We need the bottom plate of a drone's hub, 100 a year. Datum: hub centre, x to the right.

- Eight arm brackets stand on it, at 22.5 degrees and every 45 on. Each ends at radius 266 and has M5 screws at radii 183 and 257, and 5 mm dowels at 161, all 35 either side of the arm line. At peak each pulls outward with 6.8 kN, through its dowels.
- A nut under each arm at radius 213, and a hand plug at 98, must be reached from below.
- Frame feet: M5 at x = ±135, y = ±130, ±157, ±184. The welded frame may be 3 mm out along y.
- Load lugs: M5 at x = ±232 and ±250, y = ±47.
- Posts: M5 at radius 246 on both axes, and at 105 on the diagonals.
- Power box: M6 at the centre, four M4 at radius 24 on the diagonals.
- Cable grommets for 16 mm holes at x = ±200.

It works outdoors, in rain.

The dowels decide the material. With 3 mm of plate, two of them bear with 6800 / (2 x 5 x 3) = 227 MPa, which 7075-T6 carries with a good margin and soft sheet with little. The plate is milled from sheet, with 5.05 mm dowel holes, and black anodised.

The outline is an octagon 520 mm across flats. Its corners are cut off at radius 266, flush with the brackets' ends.

Under each arm a 62 x 46 window frees the nut, and a 56 x 38 one lets two fingers reach the plug. Their corners have radii of 10 and 16, as the plate is in tension there.

The frame's error is taken at one end only. The six foot holes at +y are round and locate the frame; the six at -y are slots that allow 3 mm each way. Screw holes for M5 are 5.5 mm. Two 56 mm vents lie at y = ±200.

The part in build123d (millimetres):

```python
"""Lower plate."""

import math
from build123d import *

ARMS = 8
FIRST_ARM = 22.5
FOLD_R = 172
CLEAR = {3: 3.4, 4: 4.5, 5: 5.5, 6: 6.6}


def sin(angle):
    return math.sin(math.radians(angle))


def cos(angle):
    return math.cos(math.radians(angle))


def polar(r, angle):
    return r * cos(angle), r * sin(angle)


def corners(x, y):
    return [(x, y), (-x, y), (-x, -y), (x, -y)]


PLATE_T = 3
PLATE_FLAT = 260
PLATE_CORNER = 266
POST_R = 246
INNER_POST_R = 105  # these four keep the upper plate, which the arms press inward, from buckling
POST_SPOTS = [polar(POST_R, 90), polar(POST_R, 270), *(polar(INNER_POST_R, 45 + 90 * k) for k in range(4))]
RIM_SPOTS = [polar(POST_R, 90 * k) for k in range(4)]
NUT_WINDOW = (62, 46)  # under each cross bolt
PLUG_WINDOW_R, PLUG_WINDOW = 98, (56, 38)  # two fingers reach each arm's plug from below
VENT_R, VENT_D = 200, 56
LOOM_X = 200
LOOM_HOLE = 16
LOOM_SPOTS = [(LOOM_X, 0), (-LOOM_X, 0)]
BUS_POST_R = 24
BUS_POSTS = [polar(BUS_POST_R, 45 + 90 * k) for k in range(4)]
CROSS_X = 41
DOWEL_HOLE = 5.05
CHEEK_Y = 35
OUTER_SCREW_X = 85
CRADLE_SCREWS = [(x, s * CHEEK_Y) for x in (11, OUTER_SCREW_X) for s in (-1, 1)]
CRADLE_DOWELS = [(-11, s * CHEEK_Y) for s in (-1, 1)]  # in each plate they locate the cradle, and take its 6.8 kN with 175 MPa
LEAN = 11.5
HOOP_X = 256
BRACKET_T = 10
FOOT_X = 135
FOOT_SCREWS_Y = (130, 157, 184)
TRAY_POST_Y = 60
TIE_T = 3
TIE_OUT = -7
TIE_UP = 41
TIE_PLAY = 3
TIE_X = HOOP_X + TIE_OUT * cos(LEAN) - TIE_UP * sin(LEAN)
TIE_Y = TRAY_POST_Y - BRACKET_T / 2 - TIE_T / 2
LUG_SCREW_X = 9
LUG_Y = TIE_Y - TIE_T / 2 - BRACKET_T / 2
LUG_SCREWS = [spot for s in (1, -1) for spot in corners(TIE_X + s * LUG_SCREW_X, LUG_Y)]


def hub_outline():
    with BuildSketch() as outline:
        RegularPolygon(PLATE_FLAT, ARMS, major_radius=False, rotation=FIRST_ARM)
        RegularPolygon(PLATE_CORNER, ARMS, major_radius=False, mode=Mode.INTERSECT)
        with PolarLocations(FOLD_R, ARMS, FIRST_ARM), Locations(*CRADLE_SCREWS):
            Circle(CLEAR[5] / 2, mode=Mode.SUBTRACT)
        with PolarLocations(FOLD_R, ARMS, FIRST_ARM), Locations(*CRADLE_DOWELS):
            Circle(DOWEL_HOLE / 2, mode=Mode.SUBTRACT)
        with Locations(*RIM_SPOTS, *POST_SPOTS[2:]):
            Circle(CLEAR[5] / 2, mode=Mode.SUBTRACT)
        with PolarLocations(VENT_R, 2, 90):
            Circle(VENT_D / 2, mode=Mode.SUBTRACT)
    return outline.sketch


with BuildPart() as plate:
    extrude(hub_outline(), PLATE_T)
    with BuildSketch():
        with PolarLocations(FOLD_R + CROSS_X, ARMS, FIRST_ARM):
            RectangleRounded(*NUT_WINDOW, 10)
        with PolarLocations(PLUG_WINDOW_R, ARMS, FIRST_ARM):
            RectangleRounded(*PLUG_WINDOW, 16)
        with Locations(*(spot for y in FOOT_SCREWS_Y for spot in corners(FOOT_X, y)[2:])):  # the front feet take up the welded frame's error
            SlotCenterToCenter(2 * TIE_PLAY, CLEAR[5], rotation=90)
    extrude(amount=PLATE_T, mode=Mode.SUBTRACT)
    with Locations(*(spot for y in FOOT_SCREWS_Y for spot in corners(FOOT_X, y)[:2]), *LUG_SCREWS):
        Hole(CLEAR[5] / 2)
    with Locations(*BUS_POSTS):
        Hole(CLEAR[4] / 2)
    Hole(CLEAR[6] / 2)
    with Locations(*LOOM_SPOTS):
        Hole(LOOM_HOLE / 2)

result = plate.part
```
